The rear half of a test rig's torso, put on after the robot arm is in place.

Datum: x from the arm's mounting face, y from the middle plane, heights from the floor.
- The front half spans x = −272 to 212 and heights 646 to 939, and meets this one at y = 0.
- Post face at y = 100, from x = −269 to −69: M4 threads at x = −250 and −88, heights 627 and 837.
- The cladding below ends at 592 between x = −272 and −66. Only its side walls, 1.5 mm thick and just inside those limits, run on up to 646, within 97 mm of the middle plane.
- M4 threads 14 mm from the middle plane, in the stand's 4 mm steel: at x = −35, 70, 175 in a strip that lies on the torso's floor, its underside at height 647.5; at heights 663 and 918.5 in tongues inside the end wall, their faces at x = 210.5.
- The arm's neck leaves along +x at height 820 and turns within Ø110.
- Its connector box, x = 0 to 140 and 108 high about 820, reaches y = 140.
- The top is covered separately.
- Up to ten a year.

The arm is already bolted in, so this half has to close round it from behind. I fold it from one 1.5 mm steel sheet: a back, two side walls and a floor. At ten a year laser and press brake need no tools of their own.

The arm-side wall has half of a Ø170 hole at its edge. The front half brings the rest, and the turning neck keeps 30 mm all round.

The connector box stands 38.5 mm out of the back, so a 154 × 130 mm window goes over it, with at least 6 mm to spare. The cables can then be plugged without opening the torso.

Over the post, the back runs down to 593 mm, 1 mm above the cladding. That flap takes the lower pair of post screws. The walls end 0.5 mm short of the middle plane. All screw holes are 5 mm for M4. The edges are brushed, then the sheet is powder coated.

The part in build123d (millimetres):

```python
"""Torso back. x is the brief's; y is the height; z runs from the back's outer face, at the brief's y = 101.5, toward the middle plane."""

import math
from types import SimpleNamespace as Sizes
from build123d import *

AXIS_HEIGHT = 820  # the axis of the arm's neck above the floor
TORSO = Sizes(left=-272, right=212, top=939, bottom=646, column=-66, seam=592, sheet=1.5, hole=170,
              screws=(837, 627), column_screws=(559, 315, 71), screw_inset=22, window=(-6, 148, 65))
POST = Sizes(x=(TORSO.left + TORSO.column) / 2, side=200, wall=4, radius=8, top=930)
TONGUE = Sizes(thick=4, long=15, screws=14)
TOP_PLATE = Sizes(half=66, way=-1, level=POST.top)
STRIP = Sizes(half=25, way=1, level=TORSO.bottom + TORSO.sheet, screws=(-35, 70, 175))


def rounded(u0, u1, v0, v1, r):
    return [(u1 - r, v0 + r, r), (u1 - r, v1 - r, r), (u0 + r, v1 - r, r), (u0 + r, v0 + r, r)]


def outline(corners, inset=0.0):
    """The sketch of an outline, set in by inset."""
    corners = [(Vector(u, v), r - inset) for u, v, r in corners]
    with BuildSketch() as sketch:
        if len(corners) == 1:
            with Locations(corners[0][0]):
                Circle(corners[0][1])
        else:
            pairs = list(zip(corners, corners[1:] + corners[:1]))
            normals = [math.atan2((b - a).Y, (b - a).X) - math.acos((ra - rb) / (b - a).length) for (a, ra), (b, rb) in pairs]
            with BuildLine():
                for k, ((a, ra), (b, rb)) in enumerate(pairs):
                    first, last = normals[k - 1], normals[k]
                    sweep = (last - first) % math.tau if ra > 0 else -((first - last) % math.tau)
                    ways = [Vector(math.cos(t), math.sin(t)) for t in (first, first + sweep / 2, last)]
                    ThreePointArc(*[a + way * ra for way in ways])
                    Line(a + ways[2] * ra, b + ways[2] * rb)
            make_face()
    return sketch.sketch


def pierce(points, d, travel=0.0, angle=0.0):
    """Holes, or slots with that much travel, in the open sketch."""
    with Locations(*points):
        if travel:
            SlotOverall(d + travel, d, rotation=angle, mode=Mode.SUBTRACT)
        else:
            Circle(d / 2, mode=Mode.SUBTRACT)


SCREW_LINES = (TORSO.left + TORSO.screw_inset, TORSO.column - TORSO.screw_inset)


def tongue_middle(sizes):
    return TONGUE.thick / 2 + sizes.way * (1.5 * TONGUE.thick + TONGUE.long / 2)


END_SCREWS = [sizes.level + tongue_middle(sizes) for sizes in (TOP_PLATE, STRIP)]


def torso_blank(way):
    """Drawn in x and height. The front half (way -1) folds back; the rear half has the window of the arm's connector box."""
    t = TORSO.sheet
    left, right, bottom, deep = TORSO.left + 2 * t, TORSO.right - 2 * t, TORSO.bottom + 2 * t, POST.side / 2 - t - 0.5
    inner = TORSO.column - 2 * t - 1
    with BuildSketch() as base:
        Polygon((left + 1, TORSO.seam + 1), (inner, TORSO.seam + 1), (inner, bottom), (right, bottom), (right, TORSO.top), (left, TORSO.top),
                (left, bottom), (left + 1, bottom), align=None)
        pierce([(x, z) for x in SCREW_LINES for z in TORSO.screws], 5)
        if way > 0:
            add(outline(rounded(*TORSO.window[:2], AXIS_HEIGHT - TORSO.window[2], AXIS_HEIGHT + TORSO.window[2], 5)), mode=Mode.SUBTRACT)
    with BuildSketch() as shut_side:
        Rectangle(TORSO.top - bottom, deep, align=Align.MIN)
    with BuildSketch() as arm_side:
        Rectangle(TORSO.top - bottom - 1, deep, align=Align.MIN)
        pierce([(AXIS_HEIGHT - bottom - 1, deep + 0.5)], TORSO.hole)
        pierce([(z - bottom - 1, deep + 0.5 - TONGUE.screws) for z in END_SCREWS], 5)
    with BuildSketch() as underside:
        Rectangle(right - TORSO.column - 2, deep, align=Align.MIN)
        pierce([(x - TORSO.column - 1, deep + 0.5 - TONGUE.screws) for x in STRIP.screws], 5)
    return Sizes(base=base.sketch, thick=t, way=way, flanges=[((TORSO.column + 1, bottom), (right - 1, bottom), underside.sketch),
                                                             ((right, bottom + 1), (right, TORSO.top), arm_side.sketch),
                                                             ((left, TORSO.top), (left, bottom), shut_side.sketch)])


blank = torso_blank(1)

t, way = blank.thick, blank.way
middle = t / 2 + way * 1.5 * t
with BuildPart() as sheet:
    extrude(blank.base, amount=t, dir=(0, 0, 1))
    for a, b, flange in blank.flanges:
        along = (Vector(b) - Vector(a)).normalized()
        out = along.cross(Vector(0, 0, 1))
        with BuildSketch(Plane((*a, middle), out, -along)):
            Circle(2 * t)
            Circle(t, mode=Mode.SUBTRACT)
            Rectangle(2 * t, 2 * t, align=(Align.MIN, Align.MAX if way > 0 else Align.MIN), mode=Mode.INTERSECT)
        extrude(amount=math.dist(a, b), dir=along)
        extrude(Plane(Vector(*a, middle) + out * t, along, out * way) * flange, amount=t, dir=out)

result = sheet.part
```
